A cross beam closes each end of a shuttle's steel seat frame and holds down the rear of a bench. Measured sideways from the vehicle's centreline, it rests on two 40 mm square posts, at ±260 mm in front and ±360 mm at the rear. Seat rails 60 mm wide and 40 mm high meet its inner face at ±681 mm, with their undersides level with the post tops. Body posts 30 mm square stand on it at ±585 mm, and bench anchor pads, 40 mm along the beam and 30 mm across, at ±405 mm. In a belt test each pad pulls up with 15 kN. The neighbours are weldable steel, and twenty beams are needed a year.

The pull between post and seat rail settles the section. In front the pad is 145 mm from the post and about 265 mm from the middle of the rail joint, so a simply supported span sees 15,000 × 145 × 265/410 = 1.41 kN m.

I take 40 × 40 × 3 mm S355 tube. Its section modulus, with rounded corners, is about 4,660 mm³, which gives about 300 MPa against a yield of 355. A 2 mm wall would reach about 405 MPa and yield. The 40 mm height also matches the seat rails, so all tops are level.

The beam is sawn square to 1,380 mm. Its ends at ±690 mm cover 39 of each rail's 60 mm, enough for a weld across the joint. It has no holes: everything on it is welded, and the wall stays whole where the pads pull. One length serves both post spacings.

The part in CadQuery (millimetres):

```python
"""End beam."""

import cadquery as cq

BEAM = (40, 40, 3)
END_BEAM_Y = 690

w, h, wall = BEAM
length = 2 * END_BEAM_Y

outer = cq.Workplane("YZ").rect(w, h).extrude(length / 2, both=True).edges("|X").fillet(2 * wall)
bore = (
    cq.Workplane("YZ")
    .rect(w - 2 * wall, h - 2 * wall)
    .extrude(length / 2, both=True)
    .edges("|X")
    .fillet(wall)
)

result = outer.cut(bore)
```
